This is the lower half of the housing round the motor and electrics of a bed-top knee trainer; 1,000 a year. Lengths run from the rail's end, positive along the rail; widths from the middle plane; heights from the underside of the 4 mm steel chassis, which rests in this part, 6 mm above the bed.

The chassis has M4 threads at -154, ±45 and -30, ±88. M4 screw heads stand 2.2 mm below it at 15 and 55, ±47, and two screw tips end flush at -53, ±24. The 110 mm wide rail leaves at height 4. The cover meets this part at height 19, on an outline 269 × 266 mm, and its screw bosses end at height 36, at -153, ±85 and -2, ±82. A mains inlet and a mains switch, 27.5 and 22 mm wide, sit in the cover's side wall at width -133, at lengths -96 and -46, and reach down to the joint. Up to 300 N passes down to the bed. The electrics need air, and spilt disinfectant must stay out at the joint.

The part carries the chassis on a flat floor and closes against the cover, so a shallow moulded tray in flame-retardant ABS suits it. Floor and walls are about 3 mm. The floor's underside stays 3 mm off the bed, which leaves room for stick-on feet.

A lip 2.5 mm high and about 1.3 mm thick stands inside the cover's edge and keeps wiped-on fluid from running straight in. It is cut away for 29.5 mm under the mains inlet and 24 mm under the switch, where only their flanges lap the joint, by little over 1 mm. Unsealed, they would let fluid creep in beside the mains terminals, so each flange gets a bead of silicone all round once the cover is on. The bead runs on for 10 mm along the joint at either side, past the lip's cut ends. The silicone is a neutral-curing one, as the acid from the common kind corrodes terminals. Whoever takes the cover off cuts the beads first and lays new ones afterwards. Four hollow pillars, 15 mm at the root, rise to the cover's bosses. Their screws sit deep inside under a 3 mm seat, so short screws do and none show from above.

Wells 10 mm across clear the rail screws' heads, and two 0.8 mm dimples clear the screw tips. Eight slots in the floor let air in. Every hole, well and pillar lies along the mould's opening direction, and the rail's opening is cut down from the top edge, so a two-plate tool without slides makes it.

The part in CadQuery (millimetres):

```python
"""Foot base. The rail's end lies at x = -260, the middle plane at y = 0, the bed at z = 0 and the chassis's underside at z = 6."""

from math import radians, tan
import cadquery as cq

SIDES = (-1, 1)
FOOT_H = 3
SEAM = 25
WALL = 3
CHASSIS_Z, CHASSIS_T = FOOT_H + WALL, 4
DECK_Z = CHASSIS_Z + CHASSIS_T
RAIL_HALF = 55
RAIL_SCREWS = [(x, y) for x in (-245, -205) for y in (-47, 47)]
MOTOR_X = -328
MOUNT_SCREWS = [(15, -24), (15, 24)]
INLET_AT = (-356, 40)
INLET_CUT = (27.5, 30)
ROCKER_AT, ROCKER_CUT = (-306, 39), (22, 28)
VENTS, VENT_SIZE = [(x, 114) for x in range(-354, -306, 6)], (2.5, 18)  # in the floor, for the supply's heat and the buzzer
FOOT_HOUSING = dict(
    plan=[(-447, 36, 14), (-443, 84, 10), (-399, 133, 11), (-279, 133, 14), (-232, 80, 16), (-178, 73, 10), (-178, 36, 12)],
    notch=(-246, 1), pillar_top=42, pillars=[(-413, 85), (-262, 82)], screws=[(-414, 45), (-290, 88)])
RAIL_GAP = 0.4
LIP_H = 2.5
PILLAR_SEAT = 3


def both(places):
    return [(x, side * y) for x, y in places for side in SIDES]


def rod(d, z0, z1, draft, x, y):
    """A round post from z0 to z1 that narrows toward z1 by its draft."""
    r, height = d / 2, abs(z1 - z0)
    return cq.Solid.makeCone(r, r - height * tan(radians(draft)), height, cq.Vector(x, y, z0), cq.Vector(0, 0, z1 - z0))


def stations(housing):
    """Places round the plan, from the middle of one end: (point, inward mitre)."""
    half = [(housing["plan"][0][0], 0, 12), *housing["plan"], (housing["plan"][-1][0], 0, 12)]
    plan = half + [(x, -y, run) for x, y, run in half[-2:0:-1]]
    points = [cq.Vector(x, y, SEAM) for x, y, _ in plan]
    ways = [(b - a).normalized() for a, b in zip(points, points[1:] + points[:1])]
    mitres = [(ways[k - 1] + w).cross(cq.Vector(0, 0, 1)) * (1 / (1 + ways[k - 1].dot(w))) for k, w in enumerate(ways)]
    corners, spots = [(p, m, row[2]) for p, m, row in zip(points, mitres, plan)], []
    for a, b in zip(corners, corners[1:] + corners[:1]):
        length = (b[0] - a[0]).Length
        free = length - a[2] - b[2]
        steps = max(round(free / 12), 1)
        for run in [0] + [a[2] + free * k / steps for k in range(steps + 1)]:
            spots.append(tuple(u + (v - u) * (run / length) for u, v in zip(a[:2], b[:2])))
    return spots


def eased(loop):
    return [(loop[k - 1] + p * 4 + loop[(k + 1) % len(loop)]) * (1 / 6) for k, p in enumerate(loop)]


def ring(loop):
    """A closed section in two mirrored halves."""
    middle = len(loop) // 2
    halves = (loop[: middle + 1], loop[middle:] + loop[:1])
    return cq.Wire.assembleEdges([
        cq.Edge.makeSpline(
            h,
            tangents=[cq.Vector(0, h[1].y, 0), cq.Vector(0, -h[-2].y, 0)],
            parameters=[float(k) for k in range(len(h))],
            scale=False,
        )
        for h in halves
    ])


def plan_loft(housing, levels):
    """A solid through the plan's outline at (height, inset) levels."""
    spots = stations(housing)
    rings = [ring(eased([p + inward * inset + cq.Vector(0, 0, z - SEAM) for p, inward in spots])) for z, inset in levels]
    return cq.Solid.makeLoft(rings, True)


housing = FOOT_HOUSING
floor, top = FOOT_H + WALL, housing["pillar_top"]
pillars = both(housing["pillars"])

# Outer body with its lip
outer = cq.Workplane(obj=plan_loft(housing, [(FOOT_H, 3), (FOOT_H + 0.7, 1.5), (floor - 0.5, 0.7), (SEAM, 0)])).union(
    plan_loft(housing, [(SEAM - 1, 1.6), (SEAM + LIP_H, 1.75)])
)

# Room
room = cq.Workplane(obj=plan_loft(housing, [(floor, WALL + 2), (floor + 1.5, WALL + 0.6), (SEAM + LIP_H + 1, WALL - 0.1)]))
for x, y in MOUNT_SCREWS:
    room = room.union(rod(6, floor + 0.5, floor - 0.8, 3, MOTOR_X + x, y))  # under the tips of the motor mount's screws
body = outer.cut(room)

# Pillars
for x, y in pillars:
    body = body.union(rod(15, FOOT_H + 1, top, 2.5, x, y))

# What is open to the seam
end, way = housing["notch"]
half = RAIL_HALF + RAIL_GAP
sill, brim = DECK_Z - RAIL_GAP, SEAM + 3
lean = (brim - sill) * tan(radians(1))
doorway = (
    cq.Workplane("YZ", origin=(end + way * 70, 0, 0))
    .polyline([(-half - lean, brim), (half + lean, brim), (half, sill), (-half, sill)])
    .close()
    .extrude(20, both=True)
    .edges("|X and <Z")
    .fillet(2)
)
body = body.cut(doorway)

panel = housing["plan"][2][1]
for (x, _), (w, _) in ((INLET_AT, INLET_CUT), (ROCKER_AT, ROCKER_CUT)):  # the flanges here are sealed with silicone
    body = body.cut(
        cq.Workplane("XY", origin=(x, -panel - 5, SEAM - 0.3)).box(w + 2, 11, 5.3, centered=(True, False, False))
    )

# What is open to the underside
for x, y in pillars:
    body = body.cut(rod(10.6, FOOT_H - 1, top - PILLAR_SEAT, 2.5, x, y))
for x, y in RAIL_SCREWS:
    body = body.cut(rod(10, FOOT_H - 1, floor, 2, x, y))

below = cq.Workplane("XY", origin=(0, 0, FOOT_H - 1))
body = (
    body.cut(below.pushPoints(pillars).circle(3.9 / 2).extrude(top - FOOT_H + 1))
    .cut(below.pushPoints(both(housing["screws"])).circle(4.5 / 2).extrude(WALL + 1))
    .cut(below.pushPoints(VENTS).slot2D(VENT_SIZE[1], VENT_SIZE[0], 90).extrude(WALL + 1))
)

result = body
```
